A balance's glass draft shield needs a frame on top that ties it together and guides three sliding doors. Datum: pan axis and post tops; x right, y rearward, z up, in mm.
- Posts: 10.5 x 21, at x ±82, y 71.5, with M4 threads on top.
- Rear pane: y 77.3 to 80.3, x ±80.5, top at z 2.3.
- Front pane: rear face at y −81. Its corner caps need 2.9 mm tapping screws at x ±81.3, z 5.
- Side doors: |x| 88.7 to 91.7, tops at z 4.9. Open, their front corners stand at y 36 and push up with 0.2 N.
- Top door: 173 wide, 3 thick, 2.1 N, underside at z 11.7; y −84 to 81 when shut. It slides rearward until its stud, 8.5 across and 6 deep, at y −63.5, meets the frame. It mustn't tip.
- Clear opening from above: at least 100.
- 3,000 a year, used at 15 to 25 °C.

Hands come in from above, so the frame is a U: two rails joined by a crosspiece at the rear. Its grooves, ledges and screw seats suit one ABS moulding.

The crosspiece's front face lies at y = 58 mm. It stops the stud after 58 + 63.5 − 4.25 = 117 mm, which leaves 114 mm clear behind the front pane.

The open top door's centre then lies 33 mm past the frame's rear edge. Its front edge pushes up with 2.1 × 33 / 50 = 1.4 N. Two lips hold it, each reaching 2.5 mm over the glass with 0.5 mm of air. Windows under the lips let the mould's core form them without slides.

The side doors run in grooves 3.6 to 3.8 mm wide. A ledge 0.7 mm above the glass keeps an open door's front corner down.

Pockets from below leave a 2 mm skin under the top door, with 1.2 mm ribs between them, so thick sections don't sink. The post screws' heads lie in wells below the door's path.

The part in FreeCAD (millimetres):

```python
"""Top frame. Here the post tops lie at z = 273, not 0; x and y start at the pan's axis."""

import math
import FreeCAD as App
import Part
from FreeCAD import Vector

DRAFT = 1
SIDES = (-1, 1)
PILOT = 2.3  # for 2.9 tapping screws
GLASS, PLAY = 3, 0.3
FRONT_Y, REAR_Y, PANE_Y, DOOR_X, SHIELD_X = -84, 83, 77.3, 88.7, 94.3
FRAME_Z, FRAME_TOP, RAIL_TOP, RAIL_X, CROSS_Y = 273, 284.7, 291, 75, 58
GROOVE_Z, LID_X, LIP_Y = 278.6, 86.5, (-65, 57)
POST_AT = (82, 71.5)
CAP_HOLE = 13
RIB_X = DOOR_X - PLAY  # the door grooves lie between these two
GROOVE_X = DOOR_X + GLASS + PLAY
CAP_AT = (SHIELD_X - CAP_HOLE, RAIL_TOP - CAP_HOLE)


def outline(x0, x1, y0, y1, z, r=0):
    """A level rectangle, with corners of radius r."""
    if not r:
        return Part.makePolygon([Vector(x0, y0, z), Vector(x1, y0, z), Vector(x1, y1, z), Vector(x0, y1, z), Vector(x0, y0, z)])
    centres = [(x1 - r, y1 - r), (x0 + r, y1 - r), (x0 + r, y0 + r), (x1 - r, y0 + r)]
    arcs = [Part.makeCircle(r, Vector(x, y, z), Vector(0, 0, 1), 90 * i, 90 * (i + 1)) for i, (x, y) in enumerate(centres)]
    edges = []
    for arc, following in zip(arcs, arcs[1:] + arcs[:1]):
        edges += [arc, Part.makeLine(arc.Vertexes[-1].Point, following.Vertexes[0].Point)]
    return Part.Wire(edges)


def drafted(x0, x1, y0, y1, z0, z1, r=0, draft=DRAFT):
    """A block that narrows from z0 toward z1."""
    x0, x1 = sorted((x0, x1))
    inset = abs(z1 - z0) * math.tan(math.radians(draft))
    wide = outline(x0, x1, y0, y1, z0, r)
    narrow = outline(x0 + inset, x1 - inset, y0 + inset, y1 - inset, z1, r - inset if r else 0)
    return Part.makeLoft([wide, narrow], True, True)


def boss(x, y, z0, z1, d, draft=DRAFT):
    """A round boss, d across at z1, that widens toward its root at z0."""
    high = abs(z1 - z0)
    return Part.makeCone(d / 2 + high * math.tan(math.radians(draft)), d / 2, high, Vector(x, y, z0), Vector(0, 0, z1 - z0))


def bore(at, along, d, depth):
    return Part.makeCylinder(d / 2, depth, Vector(*at), Vector(*along))


def frame_body():
    """The top frame's outer body: a U up to the top door's seat."""
    body = drafted(-SHIELD_X, SHIELD_X, FRONT_Y + GLASS, REAR_Y, FRAME_Z, RAIL_TOP, 0.8)
    body = body.cut(drafted(-RAIL_X - 0.3, RAIL_X + 0.3, -100, CROSS_Y + 0.3, RAIL_TOP, FRAME_Z - 1, 3))
    return body.cut(drafted(-LID_X - PLAY - 0.1, LID_X + PLAY + 0.1, -100, 100, RAIL_TOP, FRAME_TOP))


LIP_X, LIP_Z = LID_X - 2.5, FRAME_TOP + GLASS + 0.5


def lip_windows():
    """The core reaches up through these to form the lips over the top door."""
    return [drafted(s * (LIP_X - 0.5), s * (LID_X + PLAY + 0.3), LIP_Y[0] - 0.5, LIP_Y[1] + 0.5, FRAME_Z - 1, LIP_Z) for s in SIDES]


def door_grooves():
    return [drafted(s * (RIB_X - 0.1), s * (GROOVE_X + 0.1), -90, 90, FRAME_Z, GROOVE_Z) for s in SIDES]


ceiling, rib = FRAME_TOP - 2, 1.2
frame = frame_body()
cuts = []
for s in SIDES:
    frame = frame.fuse(drafted(s * LIP_X, s * (LID_X + 2), *LIP_Y, LIP_Z, RAIL_TOP)).removeSplitter()
    cuts.append(drafted(s * (GROOVE_X - 2), s * (GROOVE_X - 0.1), FRONT_Y + GLASS + 2, REAR_Y - 2, GROOVE_Z - 0.6, RAIL_TOP - 2))  # leaves a ledge for the open door's corner
    pockets = [(RAIL_X + 1.8, LIP_X - 2, y + rib, y + 21) for y in range(-70, 50, 21)]  # ribbed underside of the rail
    pockets += [(RAIL_X + 1.8, RIB_X - 1.6, LIP_Y[1] + 2, POST_AT[1] - 6), (LIP_X + 0.2, RIB_X - 1.6, FRONT_Y + 4.8, LIP_Y[0] - 2), (RAIL_X + 1.6, RAIL_X + 3.6, FRONT_Y + 4.8, -68)]
    cuts += [drafted(s * x0, s * x1, y0, y1, FRAME_Z, ceiling) for x0, x1, y0, y1 in pockets]
    cuts.append(boss(s * POST_AT[0], POST_AT[1], FRAME_TOP, FRAME_Z + 3, 8.4))
    cuts.append(bore((s * POST_AT[0], POST_AT[1], FRAME_Z), (0, 0, 1), 4.5, 4))
    cuts.append(bore((s * CAP_AT[0], FRONT_Y + GLASS, CAP_AT[1]), (0, 1, 0), PILOT, 10))
cuts += lip_windows()
cuts += door_grooves()
for i in range(-4, 4):  # ribbed underside of the crosspiece
    cuts.append(drafted(18.7 * i + rib / 2, 18.7 * (i + 1) - rib / 2, CROSS_Y + 2.2, PANE_Y - 2, FRAME_Z, ceiling))
cuts.append(drafted(1 - POST_AT[0], POST_AT[0] - 1, PANE_Y - 0.3, PANE_Y + GLASS + 0.3, FRAME_Z, FRAME_Z + 3))  # rear pane groove
cuts.append(drafted(1.6 - RIB_X, RIB_X - 1.6, PANE_Y + 0.3, PANE_Y + GLASS, FRAME_Z, ceiling))
for tool in cuts:
    frame = frame.cut(tool)

result = frame.removeSplitter()
Part.show(result)
```
